- Lets a robot's column turn 186.5° each way from centre, then stops it. A lug on the column pushes this piece along a track until a buffer meets the track's end.
- Datum: the track's floor, and its middle, 342 mm from the column's axis.
- Track: 274 mm long, 52 mm wide, under a cover 56 mm above the floor. Toward the axis it opens through a gate 204 mm wide, with a sill 20 mm high.
- Lug: a round nose of 21 mm radius, 272 mm from the axis, 19 to 51 mm above the floor. Its own plate lies below that.
- Buffers: two, 50 mm across and 25 mm thick, each with an M10 stud 14 mm long.
- Load: 11,000 N m about the axis; renewed after a crash at full speed.
- Quantity: 800 a year.

The angle sets the length. An 80 mm block with two 25 mm buffers can slide 72 mm each way in the track. Less half of a 40 mm nose and the lug's 21 mm, the lug stops 31 mm past the middle, which is 6.5° at 272 mm: 186.5° in all.

The block is 51 mm wide and 55.5 high, an easy slide under the cover. Its nose reaches 84 mm toward the axis and starts 21 mm above the floor, so it clears both the sill and the lug's plate.

At 11,000 N m the lug presses with about 41 kN, 46 mm out from the block. The nose is 40 × 34.5 mm there, which gives some 205 MPa. That calls for 42CrMo4, with 8.5 mm fillets at the root. Three times the load would be near yield, hence renewal after a crash.

It is milled from solid in two set-ups and tapped M10, 17 mm deep, at each end.

CAD program (build123d, mm):

```python
"""Trailing stop."""

import math
from collections import namedtuple
from build123d import *

def corners(x, y):
    return ((x, y), (-x, y), (-x, -y), (x, -y))


def facing(origin, normal, x_dir=None):
    return Plane(origin, x_dir=x_dir or ((0, 1, 0) if abs(normal[0]) == 1 else (1, 0, 0)), z_dir=normal)


PITCH = {3: 0.5, 4: 0.7, 5: 0.8, 6: 1, 8: 1.25, 10: 1.5, 12: 1.75, 16: 2, 20: 2.5, 24: 3}
Holes = namedtuple("Holes", "mouths way d depth kind pitch")


def holes(plane, spots, d, depth, kind="drill", z=0.0, way=-1, pitch=None):
    mouths = tuple(plane.from_local_coords((x, y, z)) for x, y in spots)
    return Holes(mouths, plane.z_dir * way, d, depth, kind, pitch or (PITCH[d] if kind == "tap" else 0))


MIDDLE = ((0, 0),)
DRILL_STEP = 25.4 / 64
BUFFER_SCREW = 10
BUFFER_STUD = 14
TOWER_TOP = 292
STOP_FLOOR = 236
STOP_SILL = 256
STOP_BLOCK, STOP_NOSE, STOP_NOSE_REACH = (80, 51), 40, 84
STOP_ENDS = [facing((side * STOP_BLOCK[0] / 2, 0, (TOWER_TOP - STOP_FLOOR) / 2), (side, 0, 0)) for side in (-1, 1)]
STOP_HOLES = {f"Buffer {k}": holes(end, MIDDLE, BUFFER_SCREW, BUFFER_STUD + 3, "tap") for k, end in enumerate(STOP_ENDS, 1)}
CUT = Mode.SUBTRACT


def outline(points, radius=0.0):
    with BuildSketch() as sketch:
        area = sum(a[0] * b[1] - a[1] * b[0] for a, b in zip(points, [*points[1:], points[0]]))
        Polygon(*(points if area > 0 else points[::-1]), align=None)
        if radius:
            fillet(sketch.vertices(), radius)
    return sketch.sketch


def oblong(width, height, radius=0.0, at=(0, 0)):
    return outline([(at[0] + x, at[1] + y) for x, y in corners(width / 2, height / 2)], radius)


def slab(sketch, z0, z1, mode=Mode.ADD, on=Plane.XY, draft=0.0):
    """The sketch, extruded from z0 to z1; with draft it narrows toward z1."""
    return extrude(on.offset(z0) * sketch, abs(z1 - z0), dir=on.z_dir * math.copysign(1, z1 - z0), taper=draft, mode=mode)


def turned(profile, mode=Mode.ADD, on=Plane.XY, at=MIDDLE):
    """The profile (radius, z), revolved about the plane's normal at each of the spots."""
    solid = Solid.revolve(Plane.XZ * outline(profile).face(), 360, Axis.Z)
    return add([on.location * Pos(*spot) * solid for spot in at], mode=mode)


def disc(radius, z0, z1, mode=Mode.ADD, on=Plane.XY, at=MIDDLE, draft=0.0):
    return turned([(0, z0), (radius, z0), (radius - abs(z1 - z0) * math.tan(math.radians(draft)), z1), (0, z1)], mode, on, at)


def pilot_hole(row):
    """Diameter and full depth of what is drilled ahead of a tap or reamer."""
    if row.kind == "tap":
        return round(row.d - row.pitch + 0.001, 1), row.depth + 2 * row.pitch
    return (round((row.d - 0.1) // DRILL_STEP * DRILL_STEP, 3) if row.d > 13 else row.d - 0.2, row.depth + 1) if row.kind == "ream" else (row.d, row.depth)


def point_length(d):
    return d / 2 / math.tan(math.radians(59))


def machine(seats, table):
    """Cuts the seats, then the holes."""
    for seat in seats.values():
        disc(seat.radius, 0, seat.height, CUT, seat.plane)
    for row in table.values():
        d, depth = pilot_hole(row)
        step = [(d / 2, row.depth), (d / 2, depth)] if depth > row.depth else []
        profile = [(0, -2), (row.d / 2, -2), (row.d / 2, row.depth), *step, (0, depth + (0 if row.kind == "flat" else point_length(d)))]
        tool = Solid.revolve(Plane.XZ * outline(profile).face(), 360, Axis.Z)
        add([Plane(mouth, z_dir=row.way).location * tool for mouth in row.mouths], mode=CUT, clean=False)


def stop_outlines():
    block = oblong(*STOP_BLOCK, 4)
    with BuildSketch() as whole:
        add(block)
        add(oblong(STOP_NOSE, STOP_NOSE_REACH, 4, (0, -STOP_NOSE_REACH / 2)))
        fillet([v for v in whole.vertices() if abs(abs(v.X) - STOP_NOSE / 2) + abs(v.Y + STOP_BLOCK[1] / 2) < 0.01], 8.5)
    return block, whole.sketch


block, whole = stop_outlines()
with BuildPart() as part:
    slab(block, 0, STOP_SILL - STOP_FLOOR + 1)
    slab(whole, STOP_SILL - STOP_FLOOR + 1, TOWER_TOP - STOP_FLOOR - 0.5)
    machine({}, STOP_HOLES)

result = part.part
```
